- The soft end of a mechanical finger that strikes piano keys. 366 a year, plus spares.
- It goes on a flat metal tang, 8 high and 3 thick, which slopes down at 35° to the horizontal and enters it by 22. The tang has a 0.6 barb on its upper and lower edges, steep at 6 from the mouth and sloping away to 10.
- Datum: the mouth, on the tang's middle line. The key is touched 30 along that line and then 9 straight down.
- A domed felt pad, 10 in diameter and 5 thick, is glued in and meets the key squarely.
- Tips beside it stand 23.5 apart and must not touch.
- Force on the key up to 17 N, six times a second.
- Museum staff change it by hand. It must not click or mark the key.

It has to snap over barbs, hold through quick strokes and still pull off by hand, so it is rubber. At 366 a year a simple two-part mould pays. NBR stretches enough to be stripped off the core that forms the barbed socket.

The body is a round finger, 18 mm across, which leaves 5.5 mm to the next tip. Its nose is a half ball of 9 mm radius centred 30 mm from the mouth, which puts its lowest point where the key is touched. The socket copies the tang, barbs included, with at least 4 mm of rubber round it.

The tang slopes and the key is level, so the nose is cut flat at 35° to the body's axis, level with the key. The felt sits in a pocket there, 10 mm wide and 2 mm deep. Its other 3 mm stand out and complete the round of the nose. The pocket's wall takes the sideways rub of each stroke off the glue.

CAD program (CadQuery, mm):

```python
"""Fingertip, drawn upright. Its mouth lies on z = 0 and its nose points down; the felt's crown completes the round of the nose.

On the finger it slopes at 35° to the horizontal, with its +X side below.
"""

import cadquery as cq

PY = (0, 1, 0)
UP = (0, 0, 1)
LEVER = 3
TIP_D, TIP_LONG, TIP_SLOPE, TANG_W, TANG = 18, 30, 35, 8, 22
TANG_BARB, TANG_BARB_AT = 0.6, (6, 10)  # a tip snaps over the barbs of its tang, and is pulled off to change it
FELT_D = 10
FELT = 5
FELT_SUNK = 2


def tang():
    """Its corners, from the tip's mouth along one edge and back along the other."""
    half, (back, front) = TANG_W / 2, TANG_BARB_AT
    top = [(0, half), (-back, half), (-back, half + TANG_BARB), (-front, half), (-TANG, half)]
    return top + [(x, -y) for x, y in reversed(top)]


TIP_FLAT = cq.Plane(
    cq.Location((0, 0, -TIP_LONG), PY, TIP_SLOPE - 90) * cq.Location((0, 0, FELT - FELT_SUNK - TIP_D / 2))
)


def tang_socket():
    plane = cq.Plane(origin=(0, 0, 0), xDir=UP, normal=PY)
    return cq.Workplane(plane).polyline(tang()).close().extrude(LEVER / 2, both=True)


r = TIP_D / 2
below_flat = cq.Workplane(TIP_FLAT).rect(2 * TIP_D, 2 * TIP_D).extrude(-TIP_D)
felt_pocket = cq.Workplane(TIP_FLAT).workplane(offset=FELT_SUNK).circle(FELT_D / 2).extrude(-FELT)

result = (
    cq.Workplane("XZ")
    .moveTo(0, 0)
    .lineTo(r, 0)
    .lineTo(r, -TIP_LONG)
    .tangentArcPoint((0, -TIP_LONG - r), relative=False)
    .close()
    .revolve(360, (0, 0, 0), (0, 1, 0))
    .cut(below_flat)
    .cut(felt_pocket)
    .cut(tang_socket())
)
```
